Where a hopper leaves a guarded robot cabinet, a see-through tunnel bridges the space to the hopper's housing, and this piece closes one flank. Distances run outward from the cabinet wall's outer face. Where the tunnel meets it the wall is a window, and the pane lies 1.9 mm behind that face. The housing's side begins at 114 mm and is 394 mm high, with M4 threads at 128 mm, placed 28, 197 and 366 mm above its lower edge. Separate covers close the tunnel above and below. The cabinet wall offers no fixing, and the housing must be able to come away from it. Someone may push on the flank with 50 N. Indoor temperature varies by up to 25 K. The yearly need is 80.

Operators should see a jam without opening anything, and the piece must not shatter, so it is 4 mm polycarbonate. It is drilled and cut out on the router, which suits 80 flat pieces a year.

It is 394 mm high like the housing and 141 mm long. It starts 1 mm outside the wall's outer face, so 2.9 mm from the window's pane, and laps the housing by 28 mm. The gap lets the housing be drawn off without scraping the pane, and is too narrow for a finger.

Three 5 mm holes take M4 screws with large washers. From the middle hole to an outer one is 169 mm, which moves about 0.2 mm against steel over 25 K; the holes allow 0.5 mm. The corners are rounded by 3 mm.

The edge at the wall is free. With the covers ignored, a 50 N push there bends it by about 7 mm, so this needs a push test on the assembled tunnel.

The part in build123d (millimetres):

```python
"""Tunnel side, drawn lying flat.

X runs outward from the cabinet's middle, and the wall's outer face is at 601.9.
Y runs up from the ground, and the housing's lower edge is at 1012.
"""

from build123d import *

SHEET = 1.9
PANE = 4
WAYS = {"+x": (1, 0, 0), "-x": (-1, 0, 0), "+y": (0, 1, 0), "-y": (0, -1, 0), "+z": (0, 0, 1), "-z": (0, 0, -1)}
ORIGIN = [(0, 0)]
CUT = Mode.SUBTRACT


def grid(us, vs):
    return [(u, v) for u in us for v in vs]


def on(way, level, points=ORIGIN):
    """Places on the face that looks this way; the points are the other two coordinates, in the order x, y, z."""
    k = "xyz".index(way[1])
    return [Location(Plane((*p[:k], level, *p[k:]), x_dir=(0, 1, 0) if k == 0 else (1, 0, 0), z_dir=WAYS[way])) for p in points]


def block(xs, ys, zs, mode=Mode.ADD):
    with Locations((sum(xs) / 2, sum(ys) / 2, sum(zs) / 2)):
        Box(*(abs(b - a) for a, b in (xs, ys, zs)), mode=mode)


def outline(points):
    return Face(Wire.make_polygon(points))


def hole(places, kind, size, depth, wall):
    """A machined hole at each place; wall lists (diameter, depth) from its mouth down."""
    steps = [(0, -0.3), (wall[0][0], -0.3), *wall] + ([(0, wall[-1][1])] if wall[-1][0] else [])
    tool = Solid.revolve(outline([(d / 2, 0, -z) for k, (d, z) in enumerate(steps) if k != 2 or d != wall[1][0]]), 360, Axis.Z)
    with Locations(*places):
        add(tool, mode=CUT)


def drilled(places, d, depth):
    hole(places, "drilled", d, depth, [(d, 0), (d, depth + 0.3)])


WIDTH = 1200
HOUSING_Z = (1012, 1406)
TUNNEL_X, TUNNEL_SCREW_X = (WIDTH / 2 + SHEET + 1, 744), 730
TUNNEL_SIDE_SCREWS = grid([TUNNEL_SCREW_X], (1040, 1209, 1378))


def tunnel_pane(low, high, screws):
    with BuildPart() as part:
        block(TUNNEL_X, (low, high), (0, PANE))
        fillet(part.edges().filter_by(Axis.Z), 3)
        drilled(on("+z", PANE, screws), 5, PANE)
    return part.part


result = tunnel_pane(*HOUSING_Z, TUNNEL_SIDE_SCREWS)
```
